Two identical jaws face each other under the nose of an automatic screwdriver. They catch a screw blown down the nose, hold it upright, and open as the bit pushes it through.

- Screw: M3 × 8, pan head 5.3 to 5.6 mm across. It arrives through a 6.1 mm bore.
- Datum: the screw's axis and the nose's lower end.
- Each jaw turns on a 2 mm cross pin, 7.5 mm from the axis and 8 mm above the end.
- It lies in a slot 5.2 mm wide, open outward and downward, with its floor 4.8 mm from the axis and its top 27 mm above the end.
- A spring 3 mm across, 19 mm above the end, starts 3.1 mm from the axis and pushes outward: 3.6 N at 6.5 mm long, about 7 N with the jaw open.
- The bit is 4 mm thick and pushes with up to 83 N, about every 1.3 s, in two shifts.
- 1,200 jaws a year.

The throat is shaped round the screw. A 6.1 mm bore continues the nose, a cone catches the head, and a 3.2 mm bore guides the thread with 0.1 mm of play all round. The screw's tip ends about 0.5 mm inside the jaws, so its whole length is held straight.

To let a 5.6 mm head through, each parting face must move √(2.8² − 1.6²) = 2.3 mm. The tail reaches 14 mm above the pin and meets the slot's floor after 2.7 mm, at 11°. By then the faces have opened 3.2 mm where the narrow bore begins. The spring acts 11 mm above the pin, so spreading a jaw there takes only 7 × 11 / 16 = 5 N.

The arm is 5 mm thick and runs with 0.1 mm of play on each side of its slot. Outside, the jaw tapers to a 1.6 mm wall at the tip, to reach between parts of the work.

Screws and bit rub in the throat at every cycle. The jaw is therefore milled from O1, hardened to 54 HRC and tumbled bright.

The model, in CadQuery:

```python
"""Jaw. The rear jaw; the front one is the same, turned round. Origin: on the screw's axis, 145 above the nose's lower end; z points up, y to the rear."""

import cadquery as cq

BRACKET_Z = -94
BARREL_L = 19
NOSE_Z = BRACKET_Z - BARREL_L
NOSE_BORE = 6.1
NOSE_END = NOSE_Z - 32
PORT_CROSS = NOSE_Z - 24
JAW_PIVOT = (7.5, PORT_CROSS)
JAW_TIP = NOSE_Z - 47
JAW_T = 5
JAW_SPRING_Z = NOSE_Z - 13
JAW_SPRING_Y = (3.1, 9.6)
JAW_SPRING_SEAT = 3.2
JAW_PIN, JAW_THROAT = 2, [(NOSE_BORE / 2, NOSE_END - 0.5), (NOSE_BORE / 2, JAW_TIP + 9), (1.6, JAW_TIP + 7), (1.6, JAW_TIP)]  # the screw's head rests in its cone

y, z = JAW_PIVOT
top, tail = JAW_THROAT[0][1], JAW_SPRING_Z + 3

head = (
    cq.Workplane("YZ")
    .polyline([(0, top), (y - 2, top), (y + 2.5, top - 1.5), (y + 2.5, top - 3), (3.2, JAW_TIP), (0, JAW_TIP)])
    .close()
    .extrude(4.5, both=True)
)
arm = (
    cq.Workplane("YZ")
    .polyline([(y - 2, top - 2), (y + 2.5, top - 2), (y + 2.5, z), (y + 3.5, z + 6), (y + 3.5, tail), (y, tail), (y, z + 6), (y - 2, z + 2)])
    .close()
    .extrude(JAW_T / 2, both=True)
)
throat = (
    cq.Workplane("XZ")
    .polyline([(0, top), *JAW_THROAT, (0, JAW_TIP)])
    .close()
    .revolve(360, (0, 0, 0), (0, 1, 0))
)
pin_hole = cq.Workplane("YZ", origin=(-JAW_T, y, z)).circle((JAW_PIN + 0.15) / 2).extrude(2 * JAW_T)
spring_seat = cq.Workplane("XZ", origin=(0, JAW_SPRING_Y[1], JAW_SPRING_Z)).circle(JAW_SPRING_SEAT / 2).extrude(3)

result = head.union(arm).cut(throat).cut(pin_hole).cut(spring_seat)
```
